On each side of a robot's head a round light marks the ear. Design its translucent housing.

It stands on the flat outer skin of the head, over a round LED board 66 mm across. Board, screws, plug and ribbon cable rise up to 6.2 mm from the skin. A black disc, 68 mm across and 1 mm thick, closes the middle of the face, so that only a ring of light remains around it. A visor next to the ear has a cut-out of 44.6 mm radius about the same centre.

The housing should stand out no more than 12 mm, and have no sharp edge, since people brush past. No fixings may show. Two per robot, 1,000 a year, indoors.

This is a lamp cover that has to spread the light of separate LEDs, so it is a cup moulded in opal polycarbonate.

It is 88 mm across, which leaves 0.6 mm to the visor's cut-out, and 10 mm high. The cavity is 7 mm deep and clears the 6.2 mm of board, plug and cable. Its wall is 2.2 mm thick at the foot; that edge is bonded to the head with methacrylate adhesive, so no screw shows.

The face has a seat 68.4 mm across and 1.2 mm deep for the black disc. Behind the disc the floor is 1.8 mm thick; around it the glowing ring is 3 mm thick and nearly 10 mm wide.

The outside leans in by 2 degrees and the cavity by about 2.5, so the cup leaves its mould straight. A bevel of 1.2 mm takes the sharp edge off the front.

The model, in build123d:

```python
"""Ear ring. An opal cup over an LED ring, with a seat for the cap."""

from build123d import *

EAR_D = 88
EAR_H = 10
EAR_CAP_D = 68


def turned(*profile):
    """The (radius, height) outline turned about z."""
    with BuildSketch(Plane.XZ) as section:
        with BuildLine():
            Polyline(*profile, close=True)
        make_face()
    revolve(section.sketch, Axis.Z)


r, cap = EAR_D / 2, EAR_CAP_D / 2 + 0.2
with BuildPart() as ring:
    turned((r - 2.2, 0), (r, 0), (r - 0.3, EAR_H - 1.2), (r - 1.5, EAR_H), (cap + 0.1, EAR_H), (cap, EAR_H - 1.2), (0, EAR_H - 1.2), (0, EAR_H - 3), (r - 2.5, EAR_H - 3))

result = ring.part
```
